Behind the circuit board of a robot joint, a bundle of eight cores 9.2 mm thick bends from its plug into a central tube of 17 mm outside diameter, which turns up to a full turn either way, and this part holds the bundle in place so that the plug feels no pull. From the joint's axis, it rests on three M3 standoffs, 5.5 mm across flats, at 60 mm radius and 0, 120 and 240°, and three bosses of the rear cap press on it from the other side; the cap's wall round it leaves a radius of 64 mm. Plugs on the board must stay reachable past it, it must not cut the insulation, and 24 are needed a year.

A full disc would cover the plugs, so this is a ring with three arms. The ring is 38 mm across with a 30 mm opening and stands over the tube's end. The arms are 7 mm wide and run out to the standoffs, where they have 3.4 mm holes. Their ends reach 63.5 mm, so they stay clear of the cap's wall.

Each arm has a slot 5 x 2 mm at 24 mm radius for a cable tie. The bundle is tied there, so that the twist of the tube is taken by the cores along the tube's 156 mm, where they lie loose, instead of by the plug. The slots lie so far in because the bundle comes down to the plate only about 25 mm from the axis, beside one arm. From a slot near the standoff, at 51 mm radius, its middle would stay about 26 mm away, so a tie there couldn't hold it. At 24 mm radius the bundle's middle passes 9 mm beside the arm's, so the tie draws it over to the arm, and 6.5 mm of metal stay between slot and opening. Plate and cap are only 1.4 mm apart, which is room for the tie's strap but not for its head, so the head goes on the board's side.

The cap clamps the plate on its standoffs, so 1 mm is thick enough, and stainless 304 keeps such narrow arms stiff. It is laser-cut flat. Tumbling then rounds the edges, which matters most here, because cores lie and move against them.

The model, in FreeCAD:

```python
"""Large cable plate."""

import FreeCAD as App
import Part
from FreeCAD import Vector

CABLE_PLATE_T = 1
tube = 17  # bore of the bearing between cable tube and rotor
posts = (60, 0)  # standoffs: circle's radius, first angle
CLEAR = {3: 3.4}


def ring(radius, count, z=0, start=0):
    """Places on a bolt circle."""
    return [App.Placement(Vector(0, 0, 0), App.Rotation(Vector(0, 0, 1), start + 360 * k / count))
            * App.Placement(Vector(radius, 0, z), App.Rotation()) for k in range(count)]


def drill(shape, places, d, depth):
    """Holes that go down from each place."""
    return shape.cut([Part.makeCylinder(d / 2, depth, Vector(0, 0, -depth)).transformed(place.toMatrix())
                      for place in places])


def slot(length, width):
    """Slot along x, centred on the origin, with its length between the centres of its ends."""
    x, r = length / 2, width / 2
    edges = [
        Part.makeLine(Vector(-x, -r, 0), Vector(x, -r, 0)),
        Part.Arc(Vector(x, -r, 0), Vector(x + r, 0, 0), Vector(x, r, 0)).toShape(),
        Part.makeLine(Vector(x, r, 0), Vector(-x, r, 0)),
        Part.Arc(Vector(-x, r, 0), Vector(-x - r, 0, 0), Vector(-x, -r, 0)).toShape(),
    ]
    return Part.Face(Part.Wire(edges)).extrude(Vector(0, 0, CABLE_PLATE_T))


plate = Part.makeCylinder(tube + 2, CABLE_PLATE_T)
arm = slot(posts[0], 7)
plate = plate.multiFuse([arm.transformed(place.toMatrix())
                         for place in ring(posts[0] / 2, 3, start=posts[1])]).removeSplitter()
plate = plate.cut(Part.makeCylinder(tube - 2, CABLE_PLATE_T))

# for cable ties, where the bundle comes down to the plate
tie = slot(5 - 2, 2)
plate = plate.cut([tie.transformed(place.toMatrix()) for place in ring(tube + 7, 3, start=posts[1])])

plate = drill(plate, ring(posts[0], 3, CABLE_PLATE_T, posts[1]), CLEAR[3], CABLE_PLATE_T)

result = plate.removeSplitter()
Part.show(result)
```
